The battery of a bait boat stands in the bow and is lifted out upward by hand several times a day. It measures 70 x 57 x 57 mm, with its 70 mm edges rounded to 9 mm, weighs 480 g and rests on a foam pad 2 mm thick. Four hull bosses with pilot holes for 2.9 mm screws lie 43 mm from the middle along the battery's 70 mm side and 20 mm across; their tops are level. A strap 20 mm wide goes round the battery across its length and may pass below the bosses' tops. When the boat is set down hard, at about 5 g, the battery pushes with 24 N in any direction. This part locates it. The yearly need is 2,000.

The strap holds the battery down on this part, which has to stop it from sliding, pass its push on to the screws and still let go of it easily. Walls rising to 18 mm reach 14 mm up the battery; above its rounded edges, the long ones bear on its flat sides over their top 5 mm. They leave 0.7 mm at each side and open outward with the draft, which guides the battery in.

Each long wall has a gap 22 mm wide. There the strap lies flat against the battery and runs on under the floor, so its tension clamps battery and tray together without loading the screws. Only the battery's own push reaches them. Upward it is 24 N, or 6 N on each of the four. Sideways it shears them with as much and also tips the tray, as it acts 32.5 mm above the bosses: across the battery, where the screws stand 40 mm apart, two of them are pulled with 24 x 32.5 / 40 = 19.5 N, or about 10 N each.

The floor is 2 mm thick and continues past both ends as a flange, 96 mm over all, to reach the four bosses. The screws then stand outside the battery's footprint. It is moulded in ABS without slides; the walls thin from 2.2 mm to about 1.6 mm at the rim.

The part in build123d (millimetres):

```python
"""Battery tray."""

from build123d import *

DRAFT = 1
CLEAR_D = 3.2
BATTERY_L = 70
BATTERY_W = 57
CRADLE_T = 2
CRADLE_H = 18
STRAP_W = 20
CRADLE_SCREWS = [(x, y) for x in (-43, 43) for y in (-20, 20)]
SIDES = (1, -1)


def oblong(x, length, width, radius, z, grow=0, y=0):
    """A rectangle with round corners at height z, grown all round."""
    with BuildSketch(Plane.XY.offset(z)) as face:
        with Locations((x, y)):
            RectangleRounded(length + 2 * grow, width + 2 * grow, radius + grow)
    return face.sketch


def both(spots):
    """Places on one side of the tray's middle, with their twins at the opposite y."""
    return [(x, side * y) for side in SIDES for x, y in spots]


length, width, end = BATTERY_L + 1.4, BATTERY_W + 1.4, max(x for x, y in CRADLE_SCREWS) + 5
with BuildPart() as tray:
    extrude(oblong(0, length, width, 2, 0, CRADLE_T + 0.2), CRADLE_H, taper=DRAFT)
    extrude(oblong(0, 2 * end, 52, 5, 0), CRADLE_T)
    extrude(oblong(0, length, width, 2, CRADLE_T), CRADLE_H, taper=-DRAFT, mode=Mode.SUBTRACT)
    with BuildSketch():
        with Locations(*both([(0, BATTERY_W / 2 + 5)])):
            Rectangle(STRAP_W + 2, 10)
    extrude(amount=CRADLE_H + 1, taper=-DRAFT, mode=Mode.SUBTRACT)
    with Locations(*CRADLE_SCREWS):
        Hole(CLEAR_D / 2)

result = tray.part
```
